- Roofs the gear room of a waterproof model-car servo and mounts it. Datum: centre of the servo's base, x toward the output, z up.
- Case below: 40 × 20 mm at z 24, with a seal ring in its rim. Inside the ring, lips 0.9 mm high locate the cover: outer faces at y ±8.45, ends at x ±15.35.
- Four 1.8 mm thread-forming screws rise at x ±17.2, y ±7.2 to z 29.4.
- Chassis: face at z 26.6, M4 fixings on 49 × 10 mm.
- Output at x 10: 6 mm shaft, 10 × 2.5 mm bearing from z 33.5, 1 mm O-ring above it over a loose 9 × 0.15 mm washer.
- The shaft's lug, 3 mm wide, 6.4 mm long, z 29.65 to 32.85, must stop 95° either side of +x under 0.69 N·m.
- Steady two 1.5 mm gear pins: x −1, top z 34.4; x −10, top z 35.2. Gear faces there: z 31.5 (inside a 10 mm dish) and 33.3.
- Clear the large gears: 16.3 mm across at x 10, up to z 29.65; 14.8 mm across at x −1, z 29.85 to 33.3.
- Label 11.3 × 16.5 × 0.2 mm on top.
- Mud, −10 to +50 °C; 200,000 a year.

One moulding has to be roof, bearing housing, seal gland and mounting, so I use glass-filled nylon with 1.5 mm walls and draft along z. The roof is thinner in places: 1.2 mm under the label (0.8 mm over the pin hole at x −10), 1 mm at the bevelled ends and 0.9 mm in the groove beside the label.

The bearing seat is 9.97 mm, a light press. Above it, a 7.56 mm gland squeezes the ring by 0.22 mm, under a lip with a 6.2 mm hole.

Two bosses hang from the roof. They end 0.1 and 0.2 mm above the gears, so they keep them down, and their funnelled holes find the pins as the cover closes.

The stop blocks begin 5.3 mm from the axis, so the lug overlaps them by 1.1 mm. At stall they take 0.69 / 0.00585 = 118 N. They are tied to the roof and cored, to avoid thick lumps.

Screw posts fill the corners, with 1.55 mm pilot holes that the screws enter by 5.4 mm. The tabs are 2.5 mm thick. Their 4.7 mm holes open to the ends through 2.6 mm slots, too narrow for an M4 screw to slip out. The label lies in a 0.3 mm recess, below the surface.

CAD program (CadQuery, mm):

```python
"""Top cover."""

import math
import cadquery as cq

CASE_L, CASE_W, CASE_R = 40, 20, 1  # at the upper seam
DRAFT = 0.6
Z_SEAM = 24
Z_SHOULDER = 32.8
Z_LEDGE = 36
Z_TOP = 36.6
Z_BOSS = 37.8
EDGE_R, FINE_R = 0.25, 0.15
SLOPE_X = -4.3  # the shoulders fall from here to the motor end
BEVEL_L, BEVEL_H = 2.5, 2.5  # across the output end
PLATFORM_X, PLATFORM_W = 18.5, 18.4
PANEL_X, PANEL_W = -16, 17.8  # top of the label panel
PANEL_FOOT_X, PANEL_FOOT_W = -18.5, 18.5
GROOVE_X, GROOVE_W, PAD_R = -2.4, 1.1, 2
LABEL_X = -9.3
LABEL_L = 11.3
LABEL_W = 16.5
LABEL_R = 0.3
LABEL_SINK = 0.3
BOSS_D, BOSS_TOP_D = 12.8, 11.3
TAB_SPAN, TAB_W, TAB_T, TAB_R, Z_TAB = 54.4, 18, 2.5, 0.8, 26.6
MOUNT_L, MOUNT_W, MOUNT_D, MOUNT_SLOT = 49, 10, 4.7, 2.6
COVER_WALL = 1.5
RIB_T = 1.2
Z_MOTOR, Z_DECK, Z_CEILING = 18.6, 20, 35.1
LEAD_IN = 0.3
SCREW_X = 17.2
SCREW_Y = 7.2
SCREW_D = 1.8
PILOT_D = 1.55
Z_PILOT_LOW, Z_PILOT_HIGH = 32, 34  # the pilot holes core out the posts, up to the roof at each end
COVER_POST_R = 1.8
SHAFT_SQUEEZE = 0.22
SHAFT_CORD = 1
Z_SHAFT_SEAT = 37.3
END_SPAN = 9
OUTPUT_SPAN = 11
FACE_1, FACE_2, FACE_3, FACE_4, GEAR_GAP = 2, 1.7, 3.45, 5.35, 0.2
END_FLOAT = 0.1
GATE_2_R = 1.4
GATE_RELIEF_W, GATE_RELIEF_H = 1.3, 0.35  # the case is relieved where the mark of a gate runs past it
Z_WHEEL_1 = Z_DECK + GEAR_GAP
Z_WHEEL_2 = Z_WHEEL_1 + FACE_1 + GEAR_GAP
Z_WHEEL_4 = Z_WHEEL_2 + FACE_2 + GEAR_GAP
Z_WHEEL_3 = Z_WHEEL_4 + FACE_4 + GEAR_GAP
DISH_3 = 1.8
OUTPUT_X = 10
CENTRE_X = OUTPUT_X - OUTPUT_SPAN
END_X = CENTRE_X - END_SPAN
PIN_D = 1.5
CENTRE_PIN_L = 15.8
PIN_FLOAT = 0.3
PIN_MOUTH = 0.35
Z_CENTRE_PIN, Z_END_PIN = Z_MOTOR + CENTRE_PIN_L, 35.2  # their tops
PIN_BOSS_R = 2.2
END_BOSS_R = 3
PRESS = 0.03
PUSH = 0.01
SHAFT_D = 6
SHAFT_SEAT_D = SHAFT_D + 2 * SHAFT_CORD * (1 - SHAFT_SQUEEZE)  # gland of the shaft ring
LUG_W = 3
TRAVEL = 95
STOP_L, STOP_W, STOP_WALL, STOP_CORE_L = 3.8, 3, 1, 2.3
BEARING_D = 10
BEARING_W = 2.5
RING_T = 0.4
Z_UPPER = 33.5
RING_RELIEF = 0.2
SCREWS = [(sx * SCREW_X, sy * SCREW_Y) for sx in (1, -1) for sy in (1, -1)]


def level(z, x=0, y=0):
    return cq.Workplane("XY", origin=(x, y, z))


def rounded(length, width, radius):
    return cq.Sketch().rect(length, width).vertices().fillet(radius)


def outline(z, inset=0):
    """The case's plan at height z, drawn in by inset."""
    return level(z).placeSketch(rounded(CASE_L - 2 * inset, CASE_W - 2 * inset, max(CASE_R - inset, 0.85)))


def corners(z, radius, height):
    """The four corners of the case, from a round about each screw outward, widening upward by the draft."""
    size = 10
    grow = height * math.tan(math.radians(DRAFT))
    foot = rounded(size, size, radius)
    top = rounded(size + 2 * grow, size + 2 * grow, radius + grow).moved(cq.Location((0, 0, height)))
    corner = level(z).placeSketch(foot, top).loft().val()
    return (
        cq.Workplane("XY")
        .rarray(2 * (SCREW_X - radius) + size, 2 * (SCREW_Y - radius) + size, 2, 2)
        .eachpoint(lambda loc: corner.moved(loc))
    )


def discs(z, places, d):
    return level(z).pushPoints(places).circle(d / 2)


def side_view(points, x=0):
    """A polygon of (x, z) points in the centre plane, moved along by x."""
    return cq.Workplane("XZ", origin=(x, 0, 0)).polyline(points).close()


def socket(x, mouth, bottom, d, lead_in):
    """Half section of a blind hole, from the height of its mouth, which is wider by lead_in a side, to that of its bottom."""
    lead = max(LEAD_IN, lead_in)
    return side_view([(0, mouth), (d / 2 + lead_in, mouth), (d / 2, mouth + lead), (d / 2, bottom), (0, bottom)], x)


def wedge(*sections):
    """A loft through rectangles, given by (z, x, width), that run from x to the groove."""
    wires = [level(z, (x + GROOVE_X) / 2).rect(GROOVE_X - x, width).val() for z, x, width in sections]
    return cq.Workplane(obj=cq.Solid.makeLoft(wires))


def gear_room():
    """The hollow of the top cover, between its screw posts."""
    half, slope_wall = CASE_L / 2, Z_LEDGE - Z_CEILING
    roof = [(-half, Z_SEAM), (half, Z_SEAM), (half, Z_LEDGE - BEVEL_H - 1.4), (half - BEVEL_L - 0.5, Z_CEILING),
            (SLOPE_X, Z_CEILING), (-half, Z_SHOULDER - slope_wall)]
    room = (
        outline(Z_SEAM, COVER_WALL)
        .extrude(Z_CEILING - Z_SEAM, taper=DRAFT)
        .intersect(side_view(roof).extrude(CASE_W, both=True))
    )
    # under the label panel
    room = room.union(wedge(
        (Z_SHOULDER - 1.5, PANEL_FOOT_X + 0.2, PANEL_FOOT_W - 2 * COVER_WALL),
        (Z_CEILING, PANEL_X + 0.2, PANEL_W - 2 * COVER_WALL),
    ))
    return room.cut(corners(Z_SEAM, COVER_POST_R, Z_CEILING - Z_SEAM))


half = CASE_L / 2

# body: the shoulders fall toward the motor end, the output end is bevelled
flank = (
    cq.Sketch()
    .polygon([(-half, Z_SEAM), (half, Z_SEAM), (half, Z_LEDGE - BEVEL_H), (half - BEVEL_L, Z_LEDGE),
              (SLOPE_X, Z_LEDGE), (-half, Z_SHOULDER), (-half, Z_SEAM)])
    .vertices(">Y")
    .fillet(1.5)
)
cover = (
    outline(Z_SEAM)
    .extrude(Z_TAB - Z_SEAM)
    .union(outline(Z_TAB).extrude(Z_LEDGE - Z_TAB, taper=DRAFT))
    .intersect(cq.Workplane("XZ").placeSketch(flank).extrude(CASE_W, both=True))
)
cover = (
    cover.edges()
    .filter(lambda e: e.BoundingBox().zmin > Z_SHOULDER - 0.1 and e.BoundingBox().xmax < half - BEVEL_L)
    .filter(lambda e: e.BoundingBox().ylen < CASE_W - 0.5)
    .fillet(FINE_R)
)

# platform round the output, and label panel with its bevelled flanks
platform_l = PLATFORM_X + 0.1 - GROOVE_X
platform = (
    level(Z_LEDGE - 1.5, GROOVE_X + platform_l / 2)
    .placeSketch(cq.Sketch().rect(platform_l, PLATFORM_W + 0.2).vertices(">X").fillet(TAB_R))
    .extrude(Z_TOP - Z_LEDGE + 1.5, taper=3)
    .cut(level(Z_LEDGE - 1.5, GROOVE_X).rect(2 * GROOVE_W, CASE_W).extrude(3))
    .cut(level(Z_LEDGE - 1.5, GROOVE_X).circle(PAD_R + GROOVE_W).extrude(3))
    .edges(">Z")
    .fillet(FINE_R)
)
panel = (
    wedge((Z_SHOULDER, PANEL_FOOT_X, PANEL_FOOT_W), (Z_TOP, PANEL_X, PANEL_W))
    .edges("not(<Z or >X)")
    .fillet(EDGE_R)
    .union(discs(Z_LEDGE - 0.5, [(GROOVE_X, 0)], 2 * PAD_R).extrude(Z_TOP - Z_LEDGE + 0.5))
    .cut(
        level(Z_TOP - LABEL_SINK, LABEL_X)
        .placeSketch(rounded(LABEL_L + 0.2, LABEL_W + 0.2, LABEL_R + 0.1))
        .extrude(LABEL_SINK)
    )
)
boss = (
    cq.Workplane(obj=cq.Solid.makeCone(BOSS_D / 2, BOSS_TOP_D / 2, Z_BOSS - Z_TOP, pnt=cq.Vector(OUTPUT_X, 0, Z_TOP)))
    .edges(">Z")
    .fillet(EDGE_R)
)

# forked tabs
tabs = (
    level(Z_TAB)
    .placeSketch(rounded(TAB_SPAN, TAB_W, TAB_R))
    .extrude(TAB_T)
    .cut(level(Z_TAB).rarray(MOUNT_L, MOUNT_W, 2, 2).circle(MOUNT_D / 2).extrude(TAB_T))
    .cut(level(Z_TAB).rarray(TAB_SPAN, MOUNT_W, 2, 2).rect(TAB_SPAN - MOUNT_L, MOUNT_SLOT).extrude(TAB_T))
    .edges("|Z")
    .filter(lambda e: abs(e.Center().x) > MOUNT_L / 2 and abs(abs(e.Center().y) - MOUNT_W / 2) < MOUNT_D / 2)
    .fillet(EDGE_R)
    .edges(">Z")
    .fillet(FINE_R)
)
cover = cover.union(platform).union(panel).union(boss).union(tabs).cut(gear_room())

# seat of the upper bearing, room for the washer, gland of the shaft ring with its lead-in, and the shaft's hole
seat, shoulder = (BEARING_D - PRESS) / 2, Z_UPPER + BEARING_W
bore = [(0, Z_UPPER), (seat + LEAD_IN / 2, Z_UPPER), (seat, Z_UPPER + LEAD_IN), (seat, shoulder), (seat - RING_T, shoulder),
        (seat - RING_T, shoulder + RING_RELIEF), (SHAFT_SEAT_D / 2 + LEAD_IN / 2, shoulder + RING_RELIEF),
        (SHAFT_SEAT_D / 2, shoulder + RING_RELIEF + LEAD_IN), (SHAFT_SEAT_D / 2, Z_SHAFT_SEAT),
        (SHAFT_D / 2 + 0.1, Z_SHAFT_SEAT), (SHAFT_D / 2 + 0.1, Z_BOSS), (0, Z_BOSS)]
cover = (
    cover
    .union(discs(Z_UPPER, [(OUTPUT_X, 0)], BEARING_D + 2 * RIB_T).extrude(Z_CEILING - Z_UPPER))
    .cut(side_view(bore, OUTPUT_X).revolve(360, (0, 0, 0), (0, 1, 0)))
)

# bosses for the gear pins, which also keep the gears down; the end one is recessed over the second gear's gate
z_centre, z_end = Z_WHEEL_3 + FACE_3 - DISH_3 + END_FLOAT, Z_WHEEL_3 + FACE_3 + GEAR_GAP
for x, radius, z in ((CENTRE_X, PIN_BOSS_R, z_centre), (END_X, END_BOSS_R, z_end)):
    height = Z_CEILING - z
    tip_r = radius - height * math.tan(math.radians(3))
    cover = cover.union(cq.Workplane(obj=cq.Solid.makeCone(tip_r, radius, height, pnt=cq.Vector(x, 0, z))))
cover = cover.cut(discs(z_end, [(END_X, 0)], 2 * GATE_2_R + GATE_RELIEF_W).extrude(GATE_RELIEF_H, taper=3))
for x, z, z_pin in ((CENTRE_X, z_centre, Z_CENTRE_PIN), (END_X, z_end + GATE_RELIEF_H, Z_END_PIN)):
    cover = cover.cut(socket(x, z, z_pin + PIN_FLOAT, PIN_D + PUSH, PIN_MOUTH).revolve(360, (0, 0, 0), (0, 1, 0)))

# two cored blocks, tied to wall and roof, that stop the output's lug
z_stop = Z_WHEEL_3 + END_FLOAT + GEAR_GAP
stop_h = Z_CEILING - z_stop
grow = stop_h * math.tan(math.radians(DRAFT))
for side in (1, -1):
    start, across = OUTPUT_X + BEARING_D / 2 + LEAD_IN, side * ((LUG_W + STOP_W) / 2 + 0.02)
    block = (
        level(z_stop, start + STOP_L / 2, across)
        .rect(STOP_L, STOP_W)
        .workplane(offset=stop_h)
        .rect(STOP_L + 2 * grow, STOP_W + 2 * grow)
        .loft()
    )
    core = (
        level(z_stop, start + STOP_WALL + STOP_CORE_L / 2, across)
        .rect(STOP_CORE_L, STOP_W - 2 * STOP_WALL)
        .extrude(stop_h, taper=DRAFT)
    )
    axis = (OUTPUT_X, 0, 0), (OUTPUT_X, 0, 1)
    cover = cover.union(block.rotate(*axis, side * TRAVEL)).cut(core.rotate(*axis, side * TRAVEL))

# pilot holes of the case screws
for x, y in SCREWS:
    depth = (Z_PILOT_HIGH if x > 0 else Z_PILOT_LOW) - Z_SEAM
    cover = cover.cut(discs(Z_SEAM, [(x, y)], PILOT_D).extrude(depth, taper=DRAFT))
cover = cover.cut(discs(Z_SEAM, SCREWS, SCREW_D).extrude(LEAD_IN, taper=30))

result = cover
```
